We build the robot's battery on the bench and lower it into the hull as one pack. The tray is what the pack stands in.

Sixteen cells weigh 86 kg. They form a block 596 mm long, 361 mm wide and 205 mm high, clamped between two steel end plates 406 mm wide. Tie rods run along the block's flanks and reach 193 mm from the middle. Live poles and bars on top end 222 mm above the tray's floor, and an insulating cover lies at 250 mm.

In the hull the pack rests on five cross rails 25 mm wide and 166 mm apart. The outer two have M8 threads 331 mm to each side of the pack's middle along its length, and 170 mm to each side across it. Their screws also hold the end plates' feet.

The hull leaves 1,000 x 430 mm for the tray's floor. It stays dry inside. Make 40 a year.

The end plates and tie rods already make the cells a stiff block, and the rails carry it every 166 mm. The tray therefore only has to keep the pack together and guard its flanks, so thin sheet will do: 1.5 mm 5052 aluminium, laser-cut and bent twice to a U. Bare aluminium is enough in a dry hull.

Nothing fastens the tray to the end plates until the screws in the hull are in. On the way there it keeps the pack together only if it is lifted too: put slings under its floor, between the places of the rails, and hang them from a spreader wider than the tray. The hull leaves only 8 mm on each side of the tray, so the slings must be flat and at most 6 mm thick, sewn eyes included, or they can't be pulled out again. Never lift the pack by its end plates, as the cells would then hang by friction alone.

It is 710 mm long, so the floor runs under the end plates' feet and past the outer screws. Inside it is 411 mm wide, which leaves 2.5 mm on each side of the end plates and 12 mm beside the tie rods.

The walls rise to 246 mm, 24 mm above the highest live part. They stop 4 mm below the cover, so the cover rests on the end plates alone, and the gap is too narrow for a spanner's head. Walls of 235 mm would still stand 13 mm above the live parts, but they would leave a gap of 15 mm: a spanner could slip in over the wall and tip down onto the live bars. Four 9 mm holes pass the M8 screws. The ends stay open, since the end plates close them.

CAD program (FreeCAD, mm):

```python
"""Battery tray."""

import FreeCAD as App
import Part
from FreeCAD import Vector

T15 = 1.52
THIN_BEND = 2
CLEAR = {3: 3.4, 4: 4.5, 5: 5.5, 6: 6.6, 8: 9, 10: 11, 12: 13.5, 16: 17.5, 20: 20.5, 22: 22.5}  # ISO 273 and panel holes
RAIL_X = 331
RAIL_BOLT = 170
TRAY_HALF, TRAY_WIDE, TRAY_HIGH = 355, 414, 246  # the walls end 4 under the cover, which keeps spanners off the live bars


def block(half, bottom, radius):
    """A block as long and high as the tray, with its two long bottom edges rounded."""
    box = Part.makeBox(2 * TRAY_HALF, 2 * half, TRAY_HIGH - bottom, Vector(-TRAY_HALF, -half, bottom))
    edges = [e for e in box.Edges if abs(e.CenterOfMass.z - bottom) < 0.01 and abs(e.CenterOfMass.x) < 0.01]
    return box.makeFillet(radius, edges)


half = TRAY_WIDE / 2
part = block(half, -T15, THIN_BEND + T15).cut(block(half - T15, 0, THIN_BEND))

holes = [
    Part.makeCylinder(CLEAR[8] / 2, T15 + 2, Vector(s * RAIL_X, t * RAIL_BOLT, -T15 - 1))
    for s in (-1, 1) for t in (-1, 1)
]
part = part.cut(holes)

result = part
Part.show(result)
```
